A lithium pack, 60 × 54 × 335 mm with 8 mm corners and 2.15 kg, has to slide in and out of a tube of 88.9 mm bore together with the tube's cover. The cover's inner face is the datum. On it stands a ring wall, 78 mm outside and 12 mm high, with M3 threads 6 mm up at −40, 20, 160 and 220 degrees from level, for M3 × 8 button-head screws with heads 1.65 mm high; fuse, connector and their leads need the first 38 mm behind the cover. The tube's far end is at 393.5 mm, where a foam pad, 14.5 mm thick when squeezed, takes up play. Two 20 mm straps hold the pack, its plug lies on top, and a thin sense lead leaves its underside near 212 mm. On the bench the cover alone may carry everything. The tube stays dry, and one tray is made a year.

Held by the cover, the pack's weight acts 208 mm out: 21 N × 0.208 m = 4.4 N m. Four legs reach over the ring wall to its threads. Their upper and lower pairs are 40 mm apart, so each leg carries 55 N. At the counterbored screw about 32 mm² is left, which gives under 2 MPa.

Legs, ribs and trough in one piece would be slow to mill, and one a year pays for no mould, so it is printed in PA12. The trough has 2.5 mm walls, with 0.5 mm of play at the pack's sides and ends, and a 3 mm floor on which the pack lies. It is open on top, so that pack and plug lift out. A 44 × 110 mm window in the floor lets the sense lead through.

Four ribs at each end guide it with 0.5 mm of play in the bore. Their 20 degree ramps ride over the tube's edge. The tray ends at 379 mm, against the squeezed pad.

CAD program (FreeCAD, mm):

```python
"""Battery tray. A sled that is open at the top. Its four legs are screwed to the cover, so that it comes out with that, and no lead is pulled."""

import math
import FreeCAD as App
import Part
from FreeCAD import Vector

CLEAR = {3: 3.4, 4: 4.5, 5: 5.5, 6: 6.6, 8: 9}  # clearance holes
POD_D, POD_LONG = 101.6, 394.5
POD_WALL = 6.35
POD_BORE = POD_D - 2 * POD_WALL
POD_FLANGE_T = 12
POD_SOCKET = 7
SPIGOT_D = 78
SPIGOT_HIGH = 12
CAP_SPIGOT = 6
PACK, PACK_CORNER = (60, 54, 335), 8
TRAY_WALL, TRAY_PLAY = 2.5, 0.5  # printed to suit the measured pack
RIB_ANGLES, RIB_T, RIB_PLAY, RIB_ROOT = (-40, 20, 160, 220), 4, 0.5, 34  # the tray's ribs, their play in the tube, and the radius at which they begin
RIB_LONG, RIB_RAMP = 12, 20  # their land, and the angle of their lead-in
TRAY_LEG, TRAY_LEG_OUT, TRAY_LEG_PLAY = 12, 43.5, 0.25  # width and reach of the tray's legs, and their play on the cover's spigot
TRAY_SCREW_R, TRAY_SCREW_Z, TRAY_SCREW_SINK = 42, 6, 6.4  # where the heads of their screws bear, and the counterbore
PAD_SQUEEZED = 14.5
POD_INSIDE = POD_FLANGE_T - POD_SOCKET + POD_LONG - CAP_SPIGOT
TRAY_END = POD_INSIDE - PAD_SQUEEZED  # from the cover
PACK_Z = TRAY_END - TRAY_WALL - TRAY_PLAY - PACK[2]
TRAY_START = PACK_Z - TRAY_PLAY - TRAY_WALL
X, Y, Z = Vector(1, 0, 0), Vector(0, 1, 0), Vector(0, 0, 1)


def rounded_box(width, depth, height, corner):
    """A box with rounded upright edges, centred on the origin and standing on XY."""
    box = Part.makeBox(width, depth, height, Vector(-width / 2, -depth / 2, 0))
    return box.makeFillet(corner, [e for e in box.Edges if e.BoundBox.ZLength > height / 2])


def radial_plate(points, thick, angle):
    """A plate from (radius, z) points, centred on the half-plane at that angle."""
    corners = [Vector(r, -thick / 2, z) for r, z in points]
    face = Part.Face(Part.makePolygon(corners + corners[:1]))
    return face.extrude(Y * thick).rotated(Vector(), Z, angle)


def radial_hole(d, start, end, angle):
    hole = Part.makeCylinder(d / 2, end - start, Vector(start, 0, TRAY_SCREW_Z), X)
    return hole.rotated(Vector(), Z, angle)


out, side = POD_BORE / 2 - RIB_PLAY, PACK[1] / 2 - PACK_CORNER - TRAY_PLAY - TRAY_WALL
ramp = (out - RIB_ROOT) / math.tan(math.radians(RIB_RAMP))
land, root = TRAY_START + RIB_LONG, PACK[0] / 2

# The tray's outside, level with the top of the pack
wall = TRAY_PLAY + TRAY_WALL
tray = rounded_box(PACK[0] + 2 * wall, PACK[1] + wall, TRAY_END - TRAY_START, PACK_CORNER + wall)
tray = tray.translated(Vector(0, -wall / 2, TRAY_START))

for angle in RIB_ANGLES:
    ribs = [
        radial_plate([(RIB_ROOT, TRAY_START), (out, TRAY_START), (out, land), (RIB_ROOT, land + ramp)], RIB_T, angle),
        radial_plate([(RIB_ROOT, TRAY_END - 2 * ramp - RIB_LONG), (out, TRAY_END - ramp - RIB_LONG), (out, TRAY_END - ramp), (RIB_ROOT, TRAY_END)], RIB_T, angle),
    ]
    leg = radial_plate([(RIB_ROOT, 0), (TRAY_LEG_OUT, 0), (TRAY_LEG_OUT, TRAY_START + TRAY_WALL), (root, land + ramp / 2), (root, TRAY_START), (RIB_ROOT, TRAY_START - RIB_LONG)], TRAY_LEG, angle)
    tray = tray.fuse(ribs + [leg]).removeSplitter()
    tray = tray.cut(radial_hole(TRAY_SCREW_SINK, TRAY_SCREW_R, TRAY_SCREW_R + TRAY_WALL, angle))
    tray = tray.cut(radial_hole(CLEAR[3], RIB_ROOT, TRAY_SCREW_R, angle))

tray = tray.cut(Part.makeCylinder(SPIGOT_D / 2 + TRAY_LEG_PLAY, SPIGOT_HIGH + TRAY_PLAY))

# room for the pack
room_z, room_high = PACK_Z - TRAY_PLAY, PACK[2] + 2 * TRAY_PLAY
room = rounded_box(PACK[0] + 2 * TRAY_PLAY, 2 * PACK[1], room_high, PACK_CORNER)
room = room.translated(Vector(0, PACK[1] / 2, room_z))
tray = tray.cut(room)
tray = tray.cut(Part.makeBox(POD_BORE, PACK[1], room_high, Vector(-POD_BORE / 2, side, room_z)))

# window for the sense lead
window = rounded_box(PACK[0] - 2 * PACK_CORNER, 110, POD_BORE / 2, 8)
window = window.rotated(Vector(), X, 90).translated(Vector(0, 0, PACK_Z + 155))
tray = tray.cut(window)

result = tray.removeSplitter()
Part.show(result)
```
